A drone's flight computer and front sensor module need a common carrier ahead of the front crossbeam. The datum is the midpoint between the two lower threads in the beam's flat front face.

- Beam: M5 threads at x ±39, at heights 0 and 70 mm. A cable port at x 0, height 60, has a grommet with a 25 mm flange.
- Computer: 0.2 kg, with its underside at height -30 and its centre 51 mm ahead of the beam. It has M4 threads from below, at x ±22 and 30 mm ahead of and behind that centre.
- Sensors: 0.21 kg, with a flat back 109 mm ahead of the beam and M4 threads at x ±18, heights 6 and 46.
- A plastic cover round it all leaves 100 mm of width.
- The rotors shake the frame at about 58 Hz in hover.
- Outdoors, 1,000 a year.

Three flat faces are needed: one on the beam, one under the computer and one behind the sensors. A single sheet with two bends gives all three, and at 1,000 a year it needs no tool of its own.

The back plate is 96 mm wide and takes the four beam screws. A 30 mm hole clears the grommet. The shelf runs forward and narrows to 56 mm, where the front upstand carries the sensors.

Strength hardly matters: 0.41 kg about 100 mm out makes 0.4 N m, under 2 MPa in the back plate. Stiffness does matter, so the sheet is 4 mm thick. Whether its resonance stays clear of 58 Hz is still to be tested.

5052-H32 folds without cracking at the inside radius of 4 mm. Both flanges turn upward, so the screws for the computer are reached from the open underside. Anodising protects it.

The model, in OpenSCAD:

```openscad
// Nose frame. A shelf for the flight computer with an upstand for the front sensors. Ahead is -y and up is z; the brief's datum lies at x 0, y -317, z 530

$fn = 96;
eps = 0.1;

// ISO 273 clearance holes
CLEAR_M4 = 4.5;
CLEAR_M5 = 5.5;
ARM_Z = 590;
BEAM_W = 64;
BEAM_Y = -285;

// nose frame
SHEET_T = 4;
SHELF_Z = 496;
UPSTAND_Y = -426;
NOSE_BOLTS = [for (x = [-39, 39], z = [530, 600]) [x, z]];
SENSOR_BOLTS = [for (x = [-18, 18], z = [536, 576]) [x, z]];
COMPUTER_Y = -368;
COMPUTER_BOLTS = [for (x = [-22, 22], y = [-30, 30]) [x, COMPUTER_Y + y]];

back = BEAM_Y - BEAM_W / 2;
front = UPSTAND_Y;
bend = 2 * SHEET_T;  // outside radius of the bends

back_half = 48;
back_top = 616;
front_half = 28;
front_top = 584;
upstand_r = 6;
shelf_r = 10;

// Side view of a trough whose lower corners have radius r about the bend centres.
module trough(r, top) {
    hull() {
        for (y = [front + bend, back - bend])
            translate([y, SHELF_Z + bend]) circle(r);
        translate([front + bend - r, top - 1])
            square([back - front - 2 * bend + 2 * r, 1]);
    }
}

// The sheet bent up at both ends, wider and taller than the finished part.
module bent_sheet() {
    rotate([90, 0, 90])
        linear_extrude(2 * back_half + 2, center = true)
            difference() {
                trough(bend, back_top + 1);
                trough(bend - SHEET_T, back_top + 2);
            }
}

// Plan view: narrow at the front, flaring to the full width behind.
module plan() {
    flare_y = back - 30;
    neck_y = front + 14;
    flare = atan2(back_half - front_half, flare_y - neck_y);
    arc_y = flare_y + shelf_r * tan(flare / 2);
    right = concat(
        [[front_half, front - 1], [front_half, neck_y]],
        [for (i = [0:6]) let (a = -flare * (1 - i / 6))
            [back_half - shelf_r + shelf_r * cos(a), arc_y + shelf_r * sin(a)]],
        [[back_half, back + 1]]
    );
    polygon(concat(right,
        [for (i = [len(right) - 1:-1:0]) [-right[i][0], right[i][1]]]));
}

// Front view of an upstand, with rounded top corners, from y0 to y1.
module elevation(half, top, y0, y1) {
    translate([0, y1, 0])
        rotate([90, 0, 0])
            linear_extrude(y1 - y0)
                hull() {
                    for (x = [-1, 1])
                        translate([x * (half - upstand_r), top - upstand_r])
                            circle(upstand_r);
                    translate([-half, SHELF_Z - 1]) square([2 * half, 1]);
                }
}

// Holes along y through a sheet whose front face is at y.
module upstand_holes(places, d, y) {
    for (p = places)
        translate([p[0], y - eps, p[1]])
            rotate([-90, 0, 0])
                cylinder(d = d, h = SHEET_T + 2 * eps);
}

module shelf_holes(places, d) {
    for (p = places)
        translate([p[0], p[1], SHELF_Z - eps])
            cylinder(d = d, h = SHEET_T + 2 * eps);
}

difference() {
    intersection() {
        bent_sheet();
        translate([0, 0, SHELF_Z - 2])
            linear_extrude(back_top - SHELF_Z + 4) plan();
        union() {
            elevation(back_half, back_top, front + bend, back + 2);
            elevation(front_half, front_top, front - 2, front + bend + 1);
        }
    }
    upstand_holes(NOSE_BOLTS, CLEAR_M5, back - SHEET_T);
    upstand_holes([[0, ARM_Z]], 30, back - SHEET_T);
    upstand_holes(SENSOR_BOLTS, CLEAR_M4, front);
    shelf_holes(COMPUTER_BOLTS, CLEAR_M4);
}
```
